A dial gauge on an oven's front panel shows the vacuum in the chamber behind it. This line carries the pressure to the gauge; no gas flows through it except as the pressure changes. Positions are in mm from the cabinet's lower left front corner, x right, y back, z up.
- Chamber socket: opens to the left, and the tube ends in it at (295, 343.5, 314).
- Gauge socket: opens to the rear, and the tube ends in it at (83, 11, 418).
- Both are compression sockets for 6 mm tube, 14 deep.
- A partition at x 150 has a 12 mm hole at y 343.5, z 314.
- The line is fitted from the left before the front panel, which is pushed on from the front with the gauge in place.
- The panel is 1 mm sheet, so the line should not push hard on the gauge if the panel sits slightly off.
- Full vacuum inside. 1,000 lines a year.

With no steady flow, a narrow tube reads as truly as a wide one. I take 6 x 1 copper, bent cold. Its 4 mm bore adds about 12.6 x 636 = 8,000 mm³, or 8 ml, to the volume that is pumped.

Small tube is also gentle on the gauge. Its second moment of area is 51 mm⁴. The gauge's socket holds the tip square. If the far end of the 332.5 mm front leg were held fast too, moving the tip sideways would take 12 x 115,000 x 51 / 332.5³ = 1.9 N per millimetre. The thin panel can stand that.

The ends follow the way the parts go together. One leg lies along x, through the partition with 3 mm of air round it, and enters the chamber's socket from the left. The front leg lies along y, ready for the gauge to be pushed on. Between them the tube rises 104 mm. Both bends are square, with a radius of 15 mm, 2.5 diameters.

The model, in CadQuery:

```python
"""Gauge line. Its origin is the tube's end in the chamber's socket; x, y and z run as in the cabinet."""

import cadquery as cq

G14_L = 9
R14_L = 11  # ISO 7-1 R1/4 on the fittings: a taper that seals in the thread, on PTFE tape
TAPER_OUT = R14_L - G14_L  # stays outside the port
GAUGE_SEAL = (5, 11, 2)  # bore, outside, thick; under the gauge's tip
WIDTH = 660
FASCIA_D = 46
COLUMN_X = 83  # middle of the fascia's flat
GAUGE_AT = (COLUMN_X, 418)
GAUGE_BACK = 20
GAUGE_NECK = 10
DOOR_W = 498
DOOR_H = 476
AXIS_X, AXIS_Z = WIDTH - DOOR_W / 2, DOOR_H / 2
CHAMBER_D = 280
WALL = 2.5
RIM_Y = -12
BACK_Y = RIM_Y + CHAMBER_D + WALL  # outer face of the back wall
STUB_L = 55
STUBS = {"pump": (-100, 30), "gauge": (-100, 76)}  # x and z from the chamber's axis
SMALL_TUBE = 6
TUBE_WALL = 1
TUBE_BEND = 2.5
ELBOW = 16
GAUGE_SOCKET, GAUGE_CONNECTOR_SEAT = 10, 26
GAUGE_CONNECTOR_Z = GAUGE_SOCKET - GAUGE_BACK - GAUGE_NECK - G14_L - GAUGE_SEAL[2]  # it seats on the ring, clear of the gauge's shoulder
LINE_Y = BACK_Y + STUB_L + TAPER_OUT + ELBOW


def tube(d, corners):
    """Tube through the corners, drawn from its first end."""
    points = [cq.Vector(c) - cq.Vector(corners[0]) for c in corners]
    path = cq.Wire.makePolygon(points).fillet(TUBE_BEND * d)
    return (
        cq.Workplane(cq.Plane(origin=(0, 0, 0), normal=points[1]))
        .circle(d / 2)
        .circle(d / 2 - TUBE_WALL)
        .sweep(path)
    )


def chamber_end(name):
    return AXIS_X + STUBS[name][0] - ELBOW, LINE_Y, AXIS_Z + STUBS[name][1]


GAUGE_END_Y = GAUGE_CONNECTOR_SEAT - GAUGE_CONNECTOR_Z - FASCIA_D
GAUGE_LINE_Z = chamber_end("gauge")[2]
GAUGE_LINE = [chamber_end("gauge"), (COLUMN_X, LINE_Y, GAUGE_LINE_Z), (COLUMN_X, LINE_Y, GAUGE_AT[1]), (COLUMN_X, GAUGE_END_Y, GAUGE_AT[1])]

result = tube(SMALL_TUBE, GAUGE_LINE)
```
